- The fixed half of a toggle hook that holds a spray tank's frame up against a drone.
- Datum: the top outer edge of the frame's side rail, at the hook's middle; x along the rail, y outward, z up.
- The rail's upright face has two holes for M5 screws at x ±12, z -20. The face is 38 mm high.
- A U-shaped rod, 6 mm thick, hooks on with its cross bar centred at y 5.7, z 15. The bar is straight for 23 mm each side of the middle, then bends upward.
- The rod pulls up and 8° outward, with 1.1 kN at worst. When slack, it is pushed down and swung outward by hand to release it.
- The drone's underside is at z 32.
- Mud, chemicals, hosing; several cycles a day.
- 8,000 needed yearly.

A strip screwed to the rail and curled over the bar does the job in one piece. It is 2.5 mm 304 stainless, blanked with its holes in one stroke and then bent. Where the rod rubs through the paint, the steel still doesn't rust.

The strip is 46 mm wide, exactly the straight length of the bar, so the rod's corners stay free. The curl has a 3.2 mm inside radius for the 3 mm radius of the bar, and turns through 140°. It wraps the top of the bar and ends in a 4 mm lip that points outward and down. The bar can't slip out under load, yet drops clear once slack.

The pull acts 4.45 mm outside the strip's middle. That bends it with 4.9 N m on 48 mm³, about 110 MPa with the direct pull, or half of yield. The outward part of the pull eases the bending further down.

CAD program (CadQuery, mm):

```python
"""Keeper. The brief's datum, the rail's top outer edge, lies at x 0, y 202, z 447 here; the axes point the same way."""

import math
import cadquery as cq

CLEAR = {3: 3.4, 4: 4.5, 5: 5.5, 6: 6.6, 8: 9.0}


def polar(r, angle, about=(0, 0)):
    return about[0] + r * math.cos(math.radians(angle)), about[1] + r * math.sin(math.radians(angle))


MOUNT_AT = (135, 184)
HOOK_BAR = (207.7, 462)
BAIL_HALF = 32
BAIL_D = 6
BAIL_R = 9
RAIL_Y = MOUNT_AT[1]
RAIL_W = 36
KEEPER_R, KEEPER_ANGLE, KEEPER_LIP = BAIL_D / 2 + 0.2, 140, 4
KEEPER_T, KEEPER_HALF, KEEPER_SCREWS = 2.5, BAIL_HALF - BAIL_R, [(-12, 427), (12, 427)]

rail_face = RAIL_Y + RAIL_W / 2
outer_r = KEEPER_R + KEEPER_T
bend_end = 180 - KEEPER_ANGLE
bend_mid = 180 - KEEPER_ANGLE / 2

# The keeper's section in (y, z): up the rail, then over the bail's bar.
keeper = (
    cq.Workplane("YZ")
    .moveTo(rail_face, 417)
    .lineTo(rail_face, HOOK_BAR[1])
    .threePointArc(polar(outer_r, bend_mid, HOOK_BAR), polar(outer_r, bend_end, HOOK_BAR))
    .polarLine(KEEPER_LIP, 90 - KEEPER_ANGLE)
    .polarLine(KEEPER_T, bend_end + 180)
    .lineTo(*polar(KEEPER_R, bend_end, HOOK_BAR))
    .threePointArc(polar(KEEPER_R, bend_mid, HOOK_BAR), (rail_face + KEEPER_T, HOOK_BAR[1]))
    .lineTo(rail_face + KEEPER_T, 417)
    .close()
    .extrude(KEEPER_HALF, both=True)
)

screw_holes = (
    cq.Workplane("XZ")
    .workplane(offset=-220)
    .pushPoints(KEEPER_SCREWS)
    .circle(CLEAR[5] / 2)
    .extrude(30)
)

result = keeper.cut(screw_holes)
```
